All supply lines of a robot arm enter through this plate, which closes the connector box on its base. Seen from outside and measured from the window's centre, the box has a window 218 × 118 mm in a face about 256 × 140 mm, and M5 threads at x = ±118, y = 0 and ±52; a soft gasket lies between. Two cable sockets, with bodies of 110 × 33 mm behind 140 × 43 mm flanges, sit at x = −30, y = 41 and −21, each held by four M4 screws at ±65 × ±16 mm from its middle. An air coupler and a signal socket, both with M16 × 1.5 threads, sit at x = 79 on the same two heights. An earth wire is screwed to the inside. The plate bears the pull of hanging cables 25 and 16 mm thick, and must keep out dust and splashes. The yearly number is 1,000.

Sockets and couplings go in from the outer face, so the plate itself carries the threads and no loose nuts are needed. That sets the thickness: 5 mm of S235 gives the M4 screws seven turns and the M16 × 1.5 fittings just over three.

It is laser cut flat, 252 × 136 mm with 6 mm corners, then tapped, tumbled to take off sharp edges, and painted with its threads plugged. The socket openings are 112 × 35 mm, 1 mm clear of the bodies all round. Between them 27 mm of steel remains to carry the cables' pull. An M4 thread in the lower right corner takes the earth wire; on the inside the metal under the wire's ring is kept free of paint, which would insulate it.

The weak spot is the seal along the long edges. The box has threads only at the two ends, 236 mm apart, and the openings weaken the plate between them. It can bow off the gasket there, so this needs a splash test.

The part in OpenSCAD (millimetres):

```openscad
// Connector plate.

$fn = 96;

CLEAR_5 = 5.5;
BOX_W = 256;
BOX_H = 142;
BOX_HOLES = grid([-118, 118], [-52, 0, 52]);
PANEL_T = 5;
PANEL_SIZE = [BOX_W - 4, BOX_H - 6];
PANEL_CORNER = 6;
SOCKET_CUT = [112, 35];
SOCKET_CORNER = 2;
SOCKET_SCREWS = four(65, 16);
SOCKETS_AT = [[-30, 41], [-30, -21]];
SOCKET_TAP_D = 4;
PANEL_PORTS = [for (p = SOCKETS_AT) [79, p.y]];
PANEL_PORT_D = 16;
EARTH_TAP = [96, -44];
EARTH_TAP_D = 4;

function grid(xs, ys) = [for (y = ys, x = xs) [x, y]];
function four(x, y) = grid([-x, x], [-y, y]);

module rounded_rectangle(size, r) {
    offset(r = r)
        square(size - 2 * [r, r], center = true);
}

module holes(at, d) {
    for (p = at)
        translate(p)
            circle(d = d);
}

module plate() {
    linear_extrude(height = PANEL_T)
        difference() {
            rounded_rectangle(PANEL_SIZE, PANEL_CORNER);
            holes(BOX_HOLES, CLEAR_5);
            for (p = SOCKETS_AT)
                translate(p) {
                    rounded_rectangle(SOCKET_CUT, SOCKET_CORNER);
                    holes(SOCKET_SCREWS, SOCKET_TAP_D);
                }
            holes(PANEL_PORTS, PANEL_PORT_D);
            holes([EARTH_TAP], EARTH_TAP_D);
        }
}

plate();
```
